We build the stator core of a six-pole servo motor as an 80 mm stack, and this is its lamination.

Everything is centred on the shaft axis. Outside, the stack is shrunk into an aluminium housing with a 73 H7 bore and must grip it at every tolerance when cold. Inside turns a rotor of 40.5 mm, which needs a running gap of about 0.45 mm. The gap's flux density is near 0.85 T over five sixths of each pole, and it alternates at 300 Hz at full speed.

The winding has nine coils, each spanning three slots with one coil side to a slot. A side is 30 turns of two 0.63 mm wires, and an inserting machine draws it in from the bore. Slots need room for 0.2 mm insulation. We make 12,000 motors a year.

Nine coils with one side to a slot need 18 slots. I stamp the sheet from 0.5 mm M400-50A, so 160 make the stack; thin, coated sheets limit eddy losses at 300 Hz. Close to two million a year justify a progressive die.

The rim is 73.04 to 73.13 mm, which is 0.01 to 0.13 mm tight in the H7 bore. The 41.4 mm bore gives the 0.45 mm gap.

Each tooth gathers the flux of 7.2 mm of bore. At 3.7 mm wide it carries about 0.85 x 7.2 / 3.7 = 1.7 T, close to saturation, and I spend the remaining width on copper. Parallel tooth sides keep that density even. Behind the slots, 5.5 mm of yoke carries half a pole's flux at about 1.4 T.

A slot has about 46 mm² for 19 mm² of copper, a fill an inserter can manage. Its 2 mm mouth passes the wires, and 0.3 mm corner radii spare the insulation and the punch.

The model, in CadQuery:

```python
"""Stator sheet."""

from math import cos, radians, sin, tan
import cadquery as cq

STATOR_BORE = 73
SHEET_T = 0.5
SHRINK_FIT = 0.1
SLOTS = 18
SLOT_PITCH = 360 / SLOTS
AIR_BORE, TOOTH_W, SLOT_MOUTH, SLOT_SHOULDER, SLOT_CENTRE, SLOT_CORNER = 41.4, 3.7, 2, 21.6, 28, 0.3


def polar(radius, angle):
    return radius * cos(radians(angle)), radius * sin(radians(angle))


def slot_side(inset, x):
    """Half the width of a stator slot at x; the teeth have parallel sides."""
    lean = radians(SLOT_PITCH / 2)
    return x * tan(lean) - (TOOTH_W / 2 + inset) / cos(lean)


def slot_radius(inset=0.0):
    return SLOT_CENTRE * sin(radians(SLOT_PITCH / 2)) - TOOTH_W / 2 - inset


def slot_tangent(inset):
    x, y = polar(slot_radius(inset), 90 + SLOT_PITCH / 2)
    return SLOT_CENTRE + x, y


def slot_outline(inset, start):
    """A slot's room from x = start to its round bottom."""
    (x, y), half = slot_tangent(inset), slot_side(inset, start)
    return (
        cq.Workplane("XY")
        .moveTo(x, y)
        .lineTo(start, half)
        .lineTo(start, -half)
        .lineTo(x, -y)
        .threePointArc((SLOT_CENTRE + slot_radius(inset), 0), (x, y))
        .close()
    )


slot = (
    slot_outline(0, SLOT_SHOULDER)
    .extrude(SHEET_T)
    .union(cq.Workplane("XY").center(SLOT_SHOULDER, 0).rect(4, SLOT_MOUTH).extrude(SHEET_T))
    .edges("|Z")
    .filter(lambda e: abs(e.Center().x - SLOT_SHOULDER) < 0.01)
    .fillet(SLOT_CORNER)
)
sheet = (
    cq.Workplane("XY")
    .circle((STATOR_BORE + SHRINK_FIT) / 2)
    .circle(AIR_BORE / 2)
    .extrude(SHEET_T)
)
for i in range(SLOTS):
    sheet = sheet.cut(slot.rotate((0, 0, 0), (0, 0, 1), i * SLOT_PITCH))

result = sheet
```
